Rear skin of a bench instrument's welded cabinet. x counts from the middle, heights run up the outer face from the bench, in mm.

The side walls stand 516 apart inside. The floor meets the skin at height 26, 308 behind the chamber's axis; from there the face leans 2° forward. The deck, 295 high, meets it 188 behind the axis. Nothing may rise above 400.

A door of 425 x 210, centred at (26,168), needs 1.5 all round. Through the face pass:
- terminals with 19.6 collars under 37 insulators: x = -225, heights 346, 298, 250, 191
- M16 fittings: (-225,155), (-211,120), (-240,120)
- M12 fittings: (-60,335), (-10,335)
- M6 earth screw: (119,335)
- mains inlet, body 27 x 19.5: (-228,85), M3 screws 20 either side

Spare openings face up, 233 behind the axis: M20 at x = ±110, M12 at -55, 0, 55. 40 a year.

Rear wall, top ledge and the step down to the deck are one sheet of 2 mm DC01, laser cut flat with all its holes and then rolled over. No seam lies along the top, and the two bends stiffen a face that is half door opening.

The ledge is 385 high. The top insulator reaches 346 + 18.5 = 364.5, and the bend, 20 mm in outside radius, begins at about 366, so the insulator still sits on flat metal.

The door's opening is 428 x 213. Beside it 18 mm of sheet remains on one side, which the side wall backs once it is welded on.

Round holes are 0.4 to 0.6 mm larger than what passes them. DC01 bends and welds well, and it takes the cabinet's powder coat.

The part in OpenSCAD (millimetres):

```openscad
// Back. The rear wall, rolled over into the ledge.

$fn = 96;
eps = 0.1;

CLEAR_3 = 3.4;  // clearance holes
CLEAR_6 = 6.6;
WIDTH = 520;
WALL = 2;
CORNER_R = 20;
FLOOR_Z = 26;
DECK_Z = 295;
LEDGE_Z = 385;
REAR_Y = -308;
LEDGE_Y = -188;
REAR_LEAN = 2;
INNER_X = WIDTH / 2 - WALL;
CREST_Y = REAR_Y + (LEDGE_Z - FLOOR_Z) * tan(REAR_LEAN);
DOOR_AT = [26, 168];
DOOR_W = 425;
DOOR_H = 210;
DOOR_GAP = 1.5;
TERMINALS = [for (z = [346, 298, 250, 191]) [-225, z]];  // three sources and the common
TERMINAL_HOLE = 20;
WATER_IN = [-60, 335];
WATER_OUT = [-10, 335];
EARTH_AT = [119, 335];
REAR_PLUGS = [[-225, 155], [-211, 120]];
REMOTE_AT = [-240, 120];
INLET_AT = [-228, 85];
INLET_HOLE = [27.5, 20];
INLET_PITCH = 40;
LARGE_PLUGS = [for (x = [-110, 110]) [x, -233]];
SMALL_PLUGS = [for (x = [-55, 0, 55]) [x, -233]];
INLET_SCREWS = [for (i = [-1, 1]) INLET_AT + [i * INLET_PITCH / 2, 0]];

// Centres of the two bends, in (y, z)
BEND_Z = LEDGE_Z - CORNER_R;
REAR_BEND = [CREST_Y - CORNER_R * tan(REAR_LEAN) + CORNER_R / cos(REAR_LEAN), BEND_Z];
LEDGE_BEND = [LEDGE_Y - CORNER_R, BEND_Z];

function polar(r, angle, about = [0, 0]) = about + r * [cos(angle), sin(angle)];

function arc(r, from, to, about, steps = $fn / 4) =
    [for (i = [0 : steps]) polar(r, from + (to - from) * i / steps, about)];

// The section of the folded sheet, in (y, z).
module section() {
    inner_r = CORNER_R - WALL;
    polygon(concat(
        [[REAR_Y, FLOOR_Z]],
        arc(CORNER_R, 180 - REAR_LEAN, 90, REAR_BEND),
        arc(CORNER_R, 90, 0, LEDGE_BEND),
        [[LEDGE_Y, DECK_Z - WALL], [LEDGE_Y - WALL, DECK_Z - WALL]],
        arc(inner_r, 0, 90, LEDGE_BEND),
        arc(inner_r, 90, 180 - REAR_LEAN, REAR_BEND),
        [polar(WALL, -REAR_LEAN, [REAR_Y, FLOOR_Z])]
    ));
}

// Places children on the outer face of the leaning wall, x across and y up.
module on_rear() {
    translate([0, REAR_Y - FLOOR_Z * tan(REAR_LEAN), 0])
        rotate([90 - REAR_LEAN, 0, 0])
            children();
}

module on_ledge() {
    translate([0, 0, LEDGE_Z]) children();
}

// Cuts through the sheet below the face at z = 0.
module pocket() {
    translate([0, 0, -WALL - eps])
        linear_extrude(WALL + 2 * eps)
            children();
}

module oblong(w, h, r, at) {
    translate(at)
        offset(r)
            square([w - 2 * r, h - 2 * r], center = true);
}

module bore(d, at) {
    pocket()
        for (p = at)
            translate(p) circle(d = d);
}

difference() {
    rotate([90, 0, 90])
        linear_extrude(2 * INNER_X, center = true)
            section();

    on_rear() {
        pocket() oblong(DOOR_W + 2 * DOOR_GAP, DOOR_H + 2 * DOOR_GAP, 1, DOOR_AT);
        pocket() oblong(INLET_HOLE[0], INLET_HOLE[1], 2, INLET_AT);
        bore(CLEAR_3, INLET_SCREWS);
        bore(TERMINAL_HOLE, TERMINALS);
        bore(16.5, concat(REAR_PLUGS, [REMOTE_AT]));
        bore(12.5, [WATER_IN, WATER_OUT]);
        bore(CLEAR_6, [EARTH_AT]);
    }

    on_ledge() {
        bore(20.5, LARGE_PLUGS);
        bore(12.5, SMALL_PLUGS);
    }
}
```
